An actuator's guide tube meets a casting at each end, and both joints need a flat seal. One shape should serve both, so we need two per actuator, 60,000 a year.

From the tube's axis, as (y, z) in mm:

- Tube end: 57 wide, 49 high, corners 3 radius, with a ridge 27.5 wide that rises to z 29.
- Metal lands hold the faces 0.8 apart. They are 9 mm discs round the screws at (±23, ±18.2), trimmed at y ±25 and z ±22.
- Through the rear joint pass two 4 mm dowels at (±24.5, 0), a 40 mm ring and two 4 mm sensors at (±4.5, 24).
- Through the front joint passes a 40 mm bush.

Grease inside, mud and washing outside, IP67 at rest, -25 to 70 °C.

The lands fix the gap at 0.8 mm, so 1 mm sheet is squeezed by 20% whatever the screws do. Nitrile stands the grease, and a flat shape at 60,000 a year is cut on a steel-rule die.

The outline follows the tube's end with its ridge. The opening is 41.5 mm across for ring and bush, and is raised to z 26.5 in the middle for the sensors, which leaves 2.5 mm of rubber under the ridge's top. The holes round the lands clear them by at least 0.3 mm, so that no rubber gets between the metal faces.

Separate dowel holes would leave strips only 1.75 mm wide beside the opening, which would tear and seal nothing. So one 4 mm slot runs across from dowel to dowel. Outside the dowels 2 mm of rubber remains, the narrowest web of the gasket. Left and right are alike, so the same piece fits either end.

The part in FreeCAD (millimetres):

```python
"""Tube gasket, drawn flat: x and y here are the brief's y and z from the tube's axis, and z is the thickness."""

import FreeCAD as App
import Part
from FreeCAD import Vector

GASKET = 1
TUBE_W = 57
TUBE_H = 49
TUBE_R = 3
TUBE_WALL = 2.5
RIDGE_W = 27.5
RIDGE_Z = 29
PORT_Y = 23
PORT_Z = 18.2
PORTS = [(y, z) for y in (-PORT_Y, PORT_Y) for z in (-PORT_Z, PORT_Z)]
RAIL_D = 40.3
TUBE_DOWEL_Y = 24.5
TUBE_DOWEL_D = 4
LAND_R = 4.5
LAND_Z = 22
REED_D = 4
REED_Y = 4.5
REED_Z = 24


def rounded_plate(width, height, radius, y):
    """A plate as thick as the gasket, centred on x, with its low side at y."""
    plate = Part.makeBox(width, height, GASKET, Vector(-width / 2, y, 0))
    corners = [e for e in plate.Edges if abs(e.CenterOfMass.z - GASKET / 2) < 1e-6]
    return plate.makeFillet(radius, corners)


def nut_opening():
    """The gasket's opening for the ring or the bush, raised in the middle for the sensors."""
    opening = Part.makeCylinder(RAIL_D / 2 + 0.6, GASKET)
    reeds = rounded_plate(2 * REED_Y + REED_D + 1, 16, 2, REED_Z - 5.5 - 8)
    return opening.fuse(reeds).removeSplitter()


def tube_outside():
    tube = rounded_plate(TUBE_W, TUBE_H, TUBE_R, -TUBE_H / 2)
    ridge = rounded_plate(RIDGE_W, RIDGE_Z, 0.8, 0)
    return tube.fuse(ridge).removeSplitter()


def dowel_slot():
    x, r = TUBE_DOWEL_Y, TUBE_DOWEL_D / 2
    outline = Part.Wire([
        Part.LineSegment(Vector(-x, -r, 0), Vector(x, -r, 0)).toShape(),
        Part.Arc(Vector(x, -r, 0), Vector(x + r, 0, 0), Vector(x, r, 0)).toShape(),
        Part.LineSegment(Vector(x, r, 0), Vector(-x, r, 0)).toShape(),
        Part.Arc(Vector(-x, r, 0), Vector(-x - r, 0, 0), Vector(-x, -r, 0)).toShape(),
    ])
    return Part.Face(outline).extrude(Vector(0, 0, GASKET))


gasket = tube_outside().cut(nut_opening()).cut(dowel_slot())

# clear of the lands
land_w = TUBE_W - 2 * TUBE_WALL
land_h = 2 * LAND_Z + 0.6
inside = Part.makeBox(land_w, land_h, GASKET, Vector(-land_w / 2, -land_h / 2, 0))
for y, z in PORTS:
    land = Part.makeCylinder(LAND_R + 0.3, GASKET, Vector(y, z, 0))
    if y < 0:
        # the cylinder's seam goes to the outer side, which is trimmed off
        land.rotate(Vector(y, z, 0), Vector(0, 0, 1), 180)
    gasket = gasket.cut(land.common(inside))

result = gasket.removeSplitter()
Part.show(result)
```
